Under a sliding carriage, cables and air tubes hang in a loop that follows the 100 mm stroke. This part holds the moving end of that loop.

Datum: the upper of two M3 threads in the outer side face of an aluminium hanger. The second thread is 20 mm directly below.

- The hanger ends 57.5 mm below the datum, and the bundle must be gathered clear below it.
- The bundle is up to 12.5 mm thick. It is tied to bought mounts, 15 × 10 mm, each held by one M3 screw. Two are needed, on the side facing the hanger, 80 and 135 mm below the datum.
- Allow for a 10 N sideways pull at the lower mount.
- Cleanroom air; nothing may flake.
- One per machine, 100 a year.

A flat strip does the whole job, because the mounts sit in the same plane as the hanger's face. It is laser-cut from 3 mm stainless 304 with no folds and no coating to flake.

It is 20 mm wide, which covers a tie mount's 10 mm with margin, and 152 mm long. Two clearance holes take the hanger screws. Two tapped holes take the mounts; 3 mm of sheet gives six turns of M3, so no loose nuts hang over the mechanism.

With 10 N at the lower mount, 115 mm below the second screw, bending across that screw's hole is 10 × 115 / (16.6 × 3² / 6) = 46 MPa. The ends have 4 mm corner radii, which take off the points but leave the laser-cut edges sharp enough to cut a tube. All edges must therefore be deburred and rounded by about 0.3 mm before the strap is fitted.

CAD program (build123d, mm):

```python
"""Loop strap. Hangs from the hanger and gathers the cables and tubes that ride the carriage.
The origin lies in the plane of the hanger's outer face, 135 mm above the brief's datum; +z is up, +y points away from the hanger."""

import math
from build123d import *

LEFT = (0, 1, 0)
BACK = (1, 0, 0)
CLEAR = {3: 3.4, 4: 4.5, 5: 5.5, 6: 6.6, 8: 9}  # clearance holes to ISO 273
STRAP_Z = (-280, -128)
STRAP_W = 20
STRAP_T = 3
STRAP_HOLES = (-135, -155)
STRAP_TIES = (-215, -270)


def facing(point, way, x_dir=None):
    """A place at the point with its z along the way."""
    return Location(Plane(point, x_dir or (LEFT if abs(Vector(way).X) == 1 else BACK), way))


def side(y):
    """Sketches in (x, z); extrudes toward -y."""
    return Plane.XZ.offset(-y)


def outline(corners):
    """A sketch of lines through corners (u, v); a corner (u, v, radius) is rounded."""
    points, runs = [Vector(c[:2]) for c in corners], []
    for k, (corner, p) in enumerate(zip(corners, points)):
        if len(corner) == 2:
            runs.append([p])
            continue
        a, b = (points[k - 1] - p).normalized(), (points[(k + 1) % len(points)] - p).normalized()
        half, r = math.radians(a.get_angle(b)) / 2, corner[2]
        runs.append([p + a * (r / math.tan(half)), p + (a + b).normalized() * (r / math.sin(half) - r), p + b * (r / math.tan(half))])
    with BuildSketch() as sketch:
        with BuildLine():
            for run, following in zip(runs, runs[1:] + runs[:1]):
                if len(run) == 3:
                    ThreePointArc(*run)
                if (following[0] - run[-1]).length > 1e-6:
                    Line(run[-1], following[0])
        make_face()
    return sketch.face()


def rectangle(us, vs, r=0):
    return outline([(u, v, r) if r else (u, v) for u, v in ((us[0], vs[0]), (us[1], vs[0]), (us[1], vs[1]), (us[0], vs[1]))])


def rounds(points, way, d, length, mode=Mode.ADD):
    with Locations(*[facing(p, way) for p in points]):
        Cylinder(d / 2, length, align=(Align.CENTER, Align.CENTER, Align.MIN), mode=mode)


def holes(points, way, d, depth):
    rounds(points, way, d, depth, Mode.SUBTRACT)


def span(middle, length):
    return middle - length / 2, middle + length / 2


with BuildPart() as strap:
    extrude(side(STRAP_T) * rectangle(span(0, STRAP_W), STRAP_Z, 4), STRAP_T)
    holes([(0, 0, z) for z in STRAP_HOLES], LEFT, CLEAR[3], STRAP_T)
    holes([(0, 0, z) for z in STRAP_TIES], LEFT, 3, STRAP_T)

result = strap.part
```
